- Part of a stiffening hoop round a square vacuum chamber. Two hoops per chamber, four of these to a hoop: 3200 a year.
- Chamber: stainless 304, 2.5 mm sheet, 233 mm square outside, corners R10.5, folded and welded, so its size varies by some tenths. Weld seams run along the middle of roof and floor and stand proud.
- Each hoop bears the air on up to 102.5 mm of the chamber's length: 10.4 N per mm of side, inward, at full vacuum.
- Room: insulation begins 139 mm from the chamber's axis. Flat heaters lie on the walls beside the hoops.
- Chamber legs, 40 mm wide, are welded to the hoops' front faces at 75 mm either side of the middle, below.
- Walls reach about 300 °C. The hoop is welded to the chamber.

A closed square frame bends most at its corners: 10.4 x 255² / 12 = 56 N·m, and half that in mid-side. So each piece is an unbroken corner, and the joints fall in mid-side.

The rib is 22 mm high, which fills the room to the insulation but for 0.5 mm, and 5 mm thick. Alone, with a section modulus of 403 mm³, it would see about 140 MPa at the corner; the chamber's wall, welded on, shares that. It is stainless 304, to weld to the chamber and grow with it.

Four loose quarters can each be clamped tight onto their own corner, whatever the chamber's true size. Their ends are stepped, with a 12 mm lap, and slide on each other; a root gap of 1.2 mm takes up the tolerance and is then welded. The inner ends have 3 mm chamfers, which clear the seams. Laser-cut L shapes nest one inside the next, where whole rings would waste their middles.

The model, in FreeCAD:

```python
"""Hoop quarter. Each is clamped onto its own corner of the shell. Their stepped ends slide on each other, and the root gaps take up the shell's tolerance."""

import FreeCAD as App
import Part
from FreeCAD import Vector
import math

BORE = 228
BORE_R = 8
WALL = 2.5
SHELL = BORE + 2 * WALL
HOOP_W = 277
HOOP_T = 5
HOOP_LAP, HOOP_ROOT_GAP, SEAM_RELIEF = 12, 1.2, 3  # the stepped welds between a hoop's quarters

centre = BORE / 2 - BORE_R  # x and z of the corners' axis, concentric with the chamber's


def corner(half):
    """The rounded corner of a square of this half width, from its top to its side."""
    middle_of_arc = centre + (half - centre) * math.sqrt(0.5)
    return Part.Arc(
        Vector(centre, 0, half),
        Vector(middle_of_arc, 0, middle_of_arc),
        Vector(half, 0, centre),
    ).toShape()


start, middle = HOOP_ROOT_GAP / 2, (HOOP_W + SHELL) / 2
inner, step, outer = SHELL / 2, middle / 2, HOOP_W / 2

top = Part.makePolygon([
    Vector(centre, 0, inner),
    Vector(start + SEAM_RELIEF, 0, inner),
    Vector(start, 0, inner + SEAM_RELIEF),
    Vector(start, 0, step),
    Vector(start - HOOP_LAP, 0, step),
    Vector(start - HOOP_LAP, 0, outer),
    Vector(centre, 0, outer),
])
side = Part.makePolygon([
    Vector(outer, 0, centre),
    Vector(outer, 0, start + HOOP_LAP),
    Vector(step, 0, start + HOOP_LAP),
    Vector(step, 0, start),
    Vector(inner + SEAM_RELIEF, 0, start),
    Vector(inner, 0, start + SEAM_RELIEF),
    Vector(inner, 0, centre),
])
profile = Part.Wire(top.Edges + [corner(outer)] + side.Edges + [corner(inner)])

result = Part.Face(profile).extrude(Vector(0, HOOP_T, 0))
Part.show(result)
```
